Where a prosthetic thumb leaves the palm there is a large opening, and this part must shut it against rain and dirt while the thumb moves. With x from the wrist, y toward the thumb and z out of the back, the thumb turns about (37, 34, -13): it bends 60 degrees under power and swings 72 degrees by hand. The part is drawn with the thumb 44 degrees out from x, in a plane that dips 40 degrees from y toward the palm; from there the thumb can spread 38 degrees more, close 22, and swing the whole 72 toward the palm. At 35 mm along the thumb from that point its 20 mm round band begins. The neck before it lies 0.7 mm lower, to take the skin, and next to the band it has a groove 2.5 mm wide and a further 0.7 mm deep. The rigid covers round the opening have twelve 3 mm holes between x = 22 and 78, through walls of 1.7 mm, or 1.3 mm at the ball of the thumb. The thumb's motor gives 1.4 N m at most and needs nearly all of it for gripping. Clinics must be able to take the part off and refit it. Temperatures run from -10 to 45 °C. Output is 200 a year.

The skin must follow two movements and cost the motor little. It is a very soft silicone, 20 Shore A, only 0.7 mm thick.

A plain skin would have to stretch over the whole travel. Two hollow folds run round the web side of the thumb's root and open first. The torque is then estimated at 0.07 N m at the widest spread and 0.17 N m with the full swing as well, to be tested.

Nothing is glued. A bead at the neck snaps into the thumb's groove, and twelve moulded studs button the hem to the covers. Each stud has a 3 mm shank and a 4.6 mm head that squeezes through the hole.

It is pressed on a former with a fin inside each fold. The outer jaws part in the thumb's plane, and the soft piece is then peeled off the fins.

The part in FreeCAD (millimetres):

```python
"""Thumb gaiter. It shuts the thumb's window, and its hollow folds open as the thumb spreads or swings. Nothing is bonded: its neck lies in the thumb's groove, and its hem is buttoned to the covers."""

import math
import FreeCAD as App
import Part
from FreeCAD import Vector

X = Vector(1, 0, 0)
Y = Vector(0, 1, 0)
Z = Vector(0, 0, 1)
FAR = 200
THUMB_PIVOT, THUMB_DIP, THUMB_SPREAD = (37, 34, -13), 40, 44
SKIN = 0.7
BAND = (35, 38)
ROOT_ROWS = [(2, -17, 12, -13.5, 13.5, 2.2), (10, -17.5, 11.8, -12.6, 12.6, 2.3), (20, -14.6, 11.8, -11, 11, 2.3)]
THUMB_ROWS = [(BAND[0], -6.8, 13.2, -10, 10, 2), (45, -5.6, 11.7, -8.6, 8.6, 2), (57, -4.6, 9, -7, 7, 2), (70, -6.7, 7.8, -7.6, 7.6, 2), (83, -7, 7, -7.2, 7.2, 2)]
GAITER_PLAN = [(19.4, FAR), (19.4, 22), (21.5, 6.5), (54, 6.5), (65, 9), (77.5, 16.5), (81.5, 28), (81.5, FAR)]  # the outlines of its hem
GAITER_SIDE = [(10, -FAR), (10, -3), (23, 11), (47, 11.5), (61, 4), (73, -3.8), (87, -17), (87, -FAR)]
GAITER_BEAD, GAITER_STUD = (2.5, 0.7), (3, 4.6, 1.3)  # the neck's bead: width, height; a stud: shank, head, the head's height
FLANK_STUDS, BALL_STUD = [(26, 7.6), (38, 8.2), (49, 6.8), (59, 1), (70, -5.5), (77.6, -12.5)], (22.3, 28)
PALM_STUDS = [(75, 18), (62, 12), (49, 9.5), (36, 9.5), (26, 10.6)]
WALL = 1.7
COLLAR = (4.5, 13.2)
PALM_ROWS = [(COLLAR[0], -22, 22, -19.8, 19.5, 2.1, 0), (8, -24.3, 24.3, -22.4, 20, 2.2, 0.5), (13, -25.7, 27.2, -24.6, 20.4, 2.3, 1), (24, -29.6, 33, -25.2, 20.8, 2.5, 2),
             (34, -34.8, 38, -25.2, 21, 2.7, 3), (43, -39.5, 40.3, -25.2, 21, 2.8, 3), (55, -42.9, 42, -24.7, 21, 3, 3), (74, -44.7, 43.6, -20.5, 20.3, 3.4, 3),
             (90, -45, 44.4, -16, 19.2, (3.7, 4.8), 3), (101, -44.8, 44.6, -14.4, 18.3, (3.9, 5.2), 3), (108, -44.2, 44.1, -13.4, 17.3, (3.9, 5.2), 3),
             (114, -43.5, 43.5, -12.5, 15, (3.9, 5.2), 3)]
THENAR_ROWS = [(17.3, 12, 36, -18, -4, 2.6, -11), (18.5, 9, 39.2, -20.5, 1, 2.9, -11.5), (23, 7, 42.4, -23.5, 4, 2.7, -12), (26, 7, 44.6, -25.4, 4.8, 2.4, -12), (31.5, 7, 47.6, -27.8, 6, 2.3, -12),
               (38, 8, 49, -28.7, 7, 2.3, -12), (44, 9, 48.8, -27.8, 7, 2.3, -12), (53, 13, 44, -23, 6, 2.3, -9), (61, 21, 38, -13, 3, 2.3, -4)]
GAITER_FOLDS = [[(-9, 1, 13.8, 108, 0), (-2.5, 2, 19.2, 100, 0), (5.5, 3.2, 20.4, 86, 10), (13.5, 5.3, 17.8, 72, 20), (21.5, 8, 14.6, 60, 22), (28, 10.5, 8.8, 38, 14),
                 (32, 11.4, 0, 0, 4), (29.2, 10.8, -8.6, -38, 0), (23.5, 10, -13, -64, 0), (17, 9.5, -13.6, -88, 0), (11, 9.3, -10.2, -105, 0)],
                [(-10, -4.8, 13.8, 108, 0), (-3, -3.8, 20, 100, 0), (5, -2, 22.2, 86, 10), (13.5, 0.6, 20, 72, 20), (21, 4, 14.6, 58, 22), (27, 6.8, 8.6, 38, 14),
                 (31, 7.6, 0, 0, 4), (28, 6.6, -8.4, -38, 0), (22.5, 5.7, -13, -64, 0), (16.5, 5.2, -14.6, -86, 0), (10.5, 5, -12.6, -102, 0)]]
FOLD_SECTION = (1.25, 1.5, 8)  # the crest's radius; half the width at the foot, which lies so far below it
THENAR_WALL = 1.3


def prism(points, way, corner):
    """Extrudes an outline by twice FAR along way and rounds its corners."""
    solid = Part.Face(Part.makePolygon([*points, points[0]])).extrude(way * (2 * FAR))
    return solid.makeFillet(corner, [e for e in solid.Edges if abs(e.Length - 2 * FAR) < 1e-6])


def spline(points, first, last):
    """A cubic spline through points at the parameters 0, 1, 2..., with the given derivatives at its ends."""
    end = len(points) - 1
    slopes = [first, *[Vector() for _ in range(end - 1)], last]
    for _ in range(30):
        for k in range(1, end):
            slopes[k] = ((points[k + 1] - points[k - 1]) * 3 - slopes[k - 1] - slopes[k + 1]) * 0.25
    after = [p + s * (1 / 3) for p, s in zip(points, slopes)]
    before = [p - s * (1 / 3) for p, s in zip(points, slopes)]
    poles = [points[0], after[0], *[after[k] * 2 - before[k + 1] for k in range(1, end)], before[end], points[end]]
    curve = Part.BSplineCurve()
    curve.buildFromPolesMultsKnots(poles, [4] + [1] * (end - 1) + [4], [float(k) for k in range(end + 1)], False, 3)
    return curve.toShape()


def section(x, y0, y1, z0, z1, n, mid):
    """The outline across X at x: y0 to y1 wide at height mid, z0 to z1 high. n: 2 an ellipse, 3 full, 6 nearly square; (above, below)."""
    y, half, edges = (y0 + y1) / 2, (y1 - y0) / 2, []
    for high, power in zip((z1 - mid, z0 - mid), n):
        turns = [k * math.pi / 400 for k in range(401)]
        rise = [abs(math.sin(t)) ** (2 / power) if 0 < k < 400 else 0 for k, t in enumerate(turns)]
        fine = [Vector(x, y + half * math.copysign(abs(math.cos(t)) ** (2 / power), math.cos(t)), mid + high * r) for t, r in zip(turns, rise)]
        run = [0]
        for a, b in zip(fine, fine[1:]):
            run.append(run[-1] + (b - a).Length)
        points, i = [fine[0]], 0
        for k in range(1, 12):
            s = run[-1] * k / 12
            while run[i + 1] <= s:
                i += 1
            points.append(fine[i] + (fine[i + 1] - fine[i]) * ((s - run[i]) / (run[i + 1] - run[i])))
        points.append(fine[-1])
        way = Vector(0, 0, math.copysign(run[-1] / 12, high))
        edges.append(spline(points, way, way * -1))
    return Part.Wire(edges)


def even(rows):
    """Rows at even steps, on curves that pass through the given ones and never overshoot them: a loft through uneven sections bulges."""
    flat = [(*r[:5], *(r[5] if isinstance(r[5], tuple) else (r[5], r[5])), r[6]) for r in rows]
    steps = [math.hypot(b[0] - a[0], max(abs(v - u) for u, v in zip(a[1:5], b[1:5]))) for a, b in zip(flat, flat[1:])]
    rates = [[(v - u) / h for u, v in zip(a, b)] for a, b, h in zip(flat, flat[1:], steps)]
    slopes = [rates[0], *([2 * p * q / (p + q) if p * q > 0 else 0 for p, q in zip(a, b)] for a, b in zip(rates, rates[1:])), rates[-1]]
    out, count = [], min(max(round(sum(steps) / 15), 20), 40)
    for i in range(count):
        s, k = i * sum(steps) / (count - 1), 0
        while k < len(steps) - 1 and s > steps[k]:
            s, k = s - steps[k], k + 1
        t, h = s / steps[k], steps[k]
        r = [(1 + 2 * t) * (1 - t) ** 2 * a + t * (1 - t) ** 2 * h * p + t * t * (3 - 2 * t) * b + t * t * (t - 1) * h * q for a, b, p, q in zip(flat[k], flat[k + 1], slopes[k], slopes[k + 1])]
        out.append((*r[:5], (r[5], r[6]), r[7]))
    return out


def body(rows, wall=0.0, past=1.0):
    """A smooth solid along X through rows (x, y0, y1, z0, z1, n, mid); mid may be left off.
    With wall: the room inside, which runs past the open ends."""
    rows = [(*r[:6], r[6] if len(r) > 6 else (r[3] + r[4]) / 2) for r in rows]
    if wall:
        slope = lambda k, i: (rows[min(k + 1, len(rows) - 1)][i] - rows[max(k - 1, 0)][i]) / (rows[min(k + 1, len(rows) - 1)][0] - rows[max(k - 1, 0)][0])
        rows = [(r[0], *(r[i] + wall * math.hypot(1, slope(k, i)) * (1 if i % 2 else -1) for i in range(1, 5)), *r[5:]) for k, r in enumerate(rows)]
        rows[0] = (rows[0][0] - past, *rows[0][1:])
        rows[-1] = (rows[-1][0] + past, *rows[-1][1:])
    return Part.makeLoft([section(*r) for r in even(rows)], True, False, False, 8)


def thumb_root(wall=0.0):
    return body(ROOT_ROWS + THUMB_ROWS[:1], wall, past=0)


def thumb_neck():
    """The thumb under the gaiter, with a groove for its bead."""
    beyond = Part.makeBox(FAR, 2 * FAR, 2 * FAR, Vector(BAND[0] - GAITER_BEAD[0], -FAR, -FAR))
    return thumb_root(SKIN).cut(beyond).fuse(thumb_root(SKIN + GAITER_BEAD[1])).removeSplitter()


def palm_loft(wall=0.0):
    return body(PALM_ROWS, wall)


SWING_IN_HAND = App.Placement(Vector(*THUMB_PIVOT), App.Rotation(X, -THUMB_DIP))
THUMB_IN_HAND = SWING_IN_HAND * App.Placement(Vector(), App.Rotation(Z, THUMB_SPREAD))


def thenar(wall=0.0):
    return body(THENAR_ROWS[bool(wall):], wall, past=0)


def gaiter_folds(wall=0.0):
    """With a wall, the hollows inside them."""
    crest, foot, depth = FOLD_SECTION
    start, end = Vector(-crest, crest - wall, 0), Vector(-crest, wall - crest, 0)
    top = Part.Arc(start, Vector(-wall, 0, 0), end).toShape()
    sides = Part.makePolygon([end, Vector(-depth - wall, wall - foot, 0), Vector(-depth - wall, foot - wall, 0), start])
    fold = Part.Wire([top, *sides.Edges])
    folds = []
    for crests in GAITER_FOLDS:
        wires = []
        for x, y, z, way, droop in crests:
            place = SWING_IN_HAND * App.Placement(Vector(x, y, z), App.Rotation(Y, -way) * App.Rotation(Z, -droop))
            wires.append(fold.transformed(place.toMatrix()))
        folds.append(Part.makeLoft(wires, True, False, False, 8))
    return folds


def aim(cover, start, way):
    """The place where a ray first meets the cover, with z along the cover's normal."""
    inside = Part.makeLine(start, start + way * (2 * FAR)).common(cover)
    point = min((v.Point for v in inside.Vertexes), key=lambda p: (p - start).Length)
    face = min(cover.Faces, key=lambda f: f.distToShape(Part.Vertex(point))[0])
    normal = face.normalAt(*face.Surface.parameter(point))
    if normal.dot(way) > 0:
        normal = normal * -1
    return App.Placement(point, App.Rotation(Z, normal))


def stud_places(palm, ball):
    """The place of each on the covers' outside, and the wall that it goes through."""
    return [*((aim(palm, Vector(x, FAR, z), Y * -1), WALL) for x, z in FLANK_STUDS),
            *((aim(palm, Vector(x, y, -FAR), Z), WALL) for x, y in PALM_STUDS),
            (aim(ball, Vector(*BALL_STUD, -FAR), Z), THENAR_WALL)]


def studs(palm, ball):
    shank, head, height = GAITER_STUD
    out = []
    for place, wall in stud_places(palm, ball):
        low = -wall - height
        profile = [(0, low), (head / 2 - 1, low), (head / 2, low + 1), (head / 2, -wall), (shank / 2, -wall), (shank / 2, SKIN / 2), (0, SKIN / 2), (0, low)]
        stud = Part.Face(Part.makePolygon([Vector(r, 0, z) for r, z in profile])).revolve(Vector(), Z, 360)
        out.append(stud.transformed(place.toMatrix()))
    return out


def gaiter_outside():
    outside = palm_loft(-SKIN)
    for shape in (thenar(-SKIN), thumb_root().transformed(THUMB_IN_HAND.toMatrix()), *gaiter_folds()):
        outside = outside.fuse(shape)
    outside = outside.removeSplitter()
    outside = outside.common(prism([Vector(x, y, -FAR) for x, y in GAITER_PLAN], Z, 5))
    return outside.common(prism([Vector(x, -FAR, z) for x, z in GAITER_SIDE], Y, 10))


palm, ball = palm_loft(), thenar()
gaiter = gaiter_outside()
for inside in (palm, ball, thumb_neck().transformed(THUMB_IN_HAND.toMatrix()), *gaiter_folds(SKIN)):
    gaiter = gaiter.cut(inside)
gaiter = gaiter.fuse(studs(palm, ball))

result = gaiter.removeSplitter()
Part.show(result)
```
